- One fixed half of a drone's V-tail. With its control surface it needs at least 0.055 m² and sees about 10 N of air load.
- Datum: x outward from the root face, y aft from the root's leading edge, z up from the chord plane.
- Root rib: symmetric section, 237 long, 20.9 thick, 3 at its blunt trailing edge.
- Two carbon rods, 6 mm across, come out of the rib at y 68 and 140, z 0, and reach x 160 and 250. They are fitted from below.
- Control surface: x 1.5 to 210, hinged on the upper skin at y 163, swinging ±20°. The hinge tape is 19 wide and 0.3 thick.
- Servo: 12 thick, 23 long (32 over its lugs), 26 deep. Its shaft is at x 66, 53 ahead of the hinge and 9.5 below it, with the case toward the root. Its lead comes from the rib at y 112, z 3.
- As light as possible, far aft. 300 a year.

Every gram this far aft needs ballast in front, so the panel is solid bead foam at 30 g/l, and the rods carry the bending.

From the 237 mm root the outline tapers to a rounded tip 360 mm out. With the control surface that is 0.065 m². The section thins from 20.9 mm at the root to 14.4 mm some 250 mm out, which still buries the rear rod to its end.

The rods lie in round-topped grooves that are open below and run 2 mm past their ends, since foam shrinks unevenly. Servo pocket and lead channel open the same way, so one mould half forms them all without slides. The pocket takes the 12 mm case within the section and leaves about 6 mm of foam above it.

The notch for the control surface leaves a 1 mm gap at the hinge and 1.5 mm at the outer end. Outboard of it the panel keeps its full chord. The hinge tape is sunk into a shallow step in the upper skin.

The part in CadQuery (millimetres):

```python
"""Right tail panel. It is modelled as the left one, with the root face at x 10, and mirrored at the end: in the result the root face lies at x -10 and outward is -x."""

import math
import cadquery as cq


def sin(degrees):
    return math.sin(math.radians(degrees))


DRAFT = 1.5  # moulded foam
BLUNT_EDGE = 3
SEAT_OVERRUN = 2  # a seat in the foam runs on past its bonded tube, for the scatter of the shrinkage
HINGE_GAP, END_GAP = 1, 1.5
TAPE_W, TAPE_T, TAPE_SINK = 19, 0.3, 0.25
MINI_T = 12
MINI_H = 26
MINI_LUGS = 32
MINI_AXIS = 5.5
MINI_NECK = 3
TAIL_RIB = (-8, 10)
TAIL_ROWS = [(TAIL_RIB[1], 0, 237, 20, 0), (50, 6.5, 237, 19.3, 0), (92, 15, 237, 18.5, 0), (140, 27, 237, 17.3, 0), (187, 42, 237, 16, 0), (228, 57.5, 237, 14.8, 0), (264, 75, 237, 13.5, 0),
             (296, 93.5, 237, 12, 0), (323, 113, 237, 10.5, 0), (341, 130, 236.5, 9, 0), (354, 146, 234.5, 7.5, 0), (363, 163, 230, 5.8, 0), (368, 178, 223, 4.2, 0), (370, 190, 215, 3, 0)]
TAIL_RODS, TAIL_ROD_D = [(68, -40, 170), (140, -32, 260)], 6  # y, from, to; each is bonded in a groove, under a strip of foam
TAIL_LEAD = (112, 3)
RUDDER_X, RUDDER_Y, RUDDER_HORN_X = (TAIL_RIB[1] + END_GAP, 220), 163, 76
RUDDER_SERVO = (53, 9.5)


def foil(u, thick, camber):
    """Upper and lower height of the four-digit wing section at the fraction u of its chord."""
    half = 5 * thick * (0.2969 * u ** 0.5 - 0.126 * u - 0.3516 * u ** 2 + 0.2843 * u ** 3 - 0.1036 * u ** 4) + BLUNT_EDGE / 2 * u
    middle = camber * (1 - ((u - 0.4) / (0.4 if u < 0.4 else 0.6)) ** 2)
    return middle + half, middle - half


def block(x, y, z, place=cq.Location()):
    """A box from its ranges."""
    plane = cq.Plane(place * cq.Location((x[0], y[0], z[0])))
    return cq.Workplane(plane).box(x[1] - x[0], y[1] - y[0], z[1] - z[0], centered=False)


def pocket(x, y, floor, place, mouth=-20):
    """A drafted pocket from below, with its sizes at the floor."""
    length, width = x[1] - x[0], y[1] - y[0]
    flare = (floor - mouth) * math.tan(math.radians(DRAFT))
    plane = cq.Plane(place * cq.Location(((x[0] + x[1]) / 2, (y[0] + y[1]) / 2, floor)))
    return (
        cq.Workplane(plane)
        .rect(length, width)
        .workplane(offset=mouth - floor)
        .rect(length + 2 * flare, width + 2 * flare)
        .loft(ruled=True)
    )


def channel(y, z, width, x):
    """A round-topped channel along the span, open below."""
    flare = (z + 20) * sin(DRAFT)
    return (
        cq.Workplane("YZ", origin=(x[0], 0, 0))
        .moveTo(y - width / 2, z)
        .lineTo(y - width / 2 - flare, -20)
        .lineTo(y + width / 2 + flare, -20)
        .lineTo(y + width / 2, z)
        .threePointArc((y, z + width / 2), (y - width / 2, z))
        .close()
        .extrude(x[1] - x[0])
    )


def foil_wire(x, lead, trail, thick, camber):
    us = [(k / 10) ** 2 for k in range(11)]
    points = [cq.Vector(x, lead + (trail - lead) * u, foil(u, thick, camber)[side]) for side, run in ((0, us[::-1]), (1, us[1:])) for u in run]
    return cq.Wire.assembleEdges([
        cq.Edge.makeSpline(points, parameters=list(range(len(points)))),
        cq.Edge.makeLine(points[-1], points[0]),
    ])


def section_at(rows, x):
    """The section between two rows of a wing or tail panel."""
    a, b = next((a, b) for a, b in zip(rows, rows[1:]) if x <= b[0])
    return tuple(p + (q - p) * (x - a[0]) / (b[0] - a[0]) for p, q in zip(a[1:], b[1:]))


def upper_at(rows, x, y):
    lead, trail, thick, camber = section_at(rows, x)
    return foil((y - lead) / (trail - lead), thick, camber)[0]


# The rudder's frame lies on the hinge line at the horn, x along the hinge and y aft.
inner, outer = (upper_at(TAIL_ROWS, x, RUDDER_Y) - TAPE_SINK for x in RUDDER_X)
rise = (outer - inner) / (RUDDER_X[1] - RUDDER_X[0])
frame = cq.Location(
    (RUDDER_HORN_X, RUDDER_Y, inner + rise * (RUDDER_HORN_X - RUDDER_X[0])),
    (0, 1, 0),
    -math.degrees(math.atan(rise)),
)
ends = (RUDDER_X[0] - RUDDER_HORN_X, RUDDER_X[1] - RUDDER_HORN_X)
slope = math.degrees(math.atan((upper_at(TAIL_ROWS, RUDDER_HORN_X, RUDDER_Y + 5) - upper_at(TAIL_ROWS, RUDDER_HORN_X, RUDDER_Y - 5)) / 10))
shaft = frame * cq.Location((0, -RUDDER_SERVO[0], -RUDDER_SERVO[1]))

notch = block((0, RUDDER_X[1] + END_GAP), (RUDDER_Y - HINGE_GAP / 2, 400), (-40, 60))
tape_seat = block(
    (ends[0] - 1, ends[1] + 1),
    (-TAPE_W / 2 - 0.2, TAPE_W / 2 + 0.2),
    (-TAPE_T / 2, 5),
    frame * cq.Location((0, 0, 0), (1, 0, 0), slope),
)
servo_pocket = pocket(
    (-MINI_NECK - MINI_H - 0.5, 5),
    (-MINI_AXIS - MINI_LUGS / 2 - 0.5, MINI_LUGS / 2 - MINI_AXIS + 0.5),
    MINI_T / 2,
    shaft,
)

tail_skin = cq.Solid.makeLoft([foil_wire(*row) for row in TAIL_ROWS])
panel = cq.Workplane(obj=tail_skin).cut(notch).cut(tape_seat)

# The servo's pocket, and grooves for its lead and the two spars, all open below.
root = TAIL_RIB[1] - 5
panel = panel.cut(servo_pocket).cut(channel(*TAIL_LEAD, 4, (root, RUDDER_HORN_X - MINI_H)))
for y, _, end in TAIL_RODS:
    panel = panel.cut(channel(y, 0, TAIL_ROD_D, (root, end + SEAT_OVERRUN)))

result = panel.mirror("YZ")
```
